Three narrow belts carry stacks of empty bags, and run over a drum at each end of the conveyor. We need the drum's shell, 48 a year.

The conveyor's side plates have inner faces 1,096 mm apart. The belts are 60 mm wide and 3 mm thick, 300 mm apart, the middle one near the drum's centre. Their top surface runs 63 mm above the shaft's axis. Guides on the conveyor's bed keep them in track.

Together the belts pull on the drum with up to 2.5 kN. The speed is low, under half a turn a second. End discs with the shaft stubs will be cut to your bore and welded in. The belts stretch on elastically, so the drum should not bow noticeably.

The belts' height sets the diameter: 63 mm less 3 mm of belt is a 60 mm radius, so 120 mm. A stock steel tube of that size, sawn square, needs no further shaping. At this speed its surface and balance are good enough as they come. S235 welds well to the end discs.

The wall is 5 mm. With all 2.5 kN at the centre, which is worse than three belts, the moment is 2,500 × 1,076 / 4 = 673 N m. The modulus is 49,900 mm³, so the stress is 13 N/mm² and the drum bows 0.1 mm.

The length is 1,076 mm, which leaves 10 mm to each side plate.

The surface is plain, without a crown, because the bed's guides do the tracking.

CAD program (build123d, mm):

```python
"""Stack drum."""

from functools import cache
from build123d import *

HOME = Location()
DRUM_SETBACK = 18  # from a side plate's outer face to the end of its drum
SMALL_DRUM = 120
DRUM_WALL = 5
STACK_XS = (2548, 3660)
CUT = Mode.SUBTRACT


def boss(places, d, z0, z1, mode=Mode.ADD):
    """Round bosses from z0 to z1 along the z of each place."""
    with Locations(*[place * Pos(0, 0, (z0 + z1) / 2) for place in (places if isinstance(places, list) else [places])]):
        Cylinder(d / 2, abs(z1 - z0), mode=mode)


def bore(places, d, z0, z1):
    boss(places, d, z0, z1, CUT)


def pipe(d, wall, z0, z1):
    boss(HOME, d, z0, z1)
    bore(HOME, d - 2 * wall, z0, z1)


@cache
def make_stack_drum():
    with BuildPart() as piece:
        pipe(SMALL_DRUM, DRUM_WALL, STACK_XS[0] - STACK_XS[1] + DRUM_SETBACK, -DRUM_SETBACK)
    return piece.part


result = make_stack_drum()
```
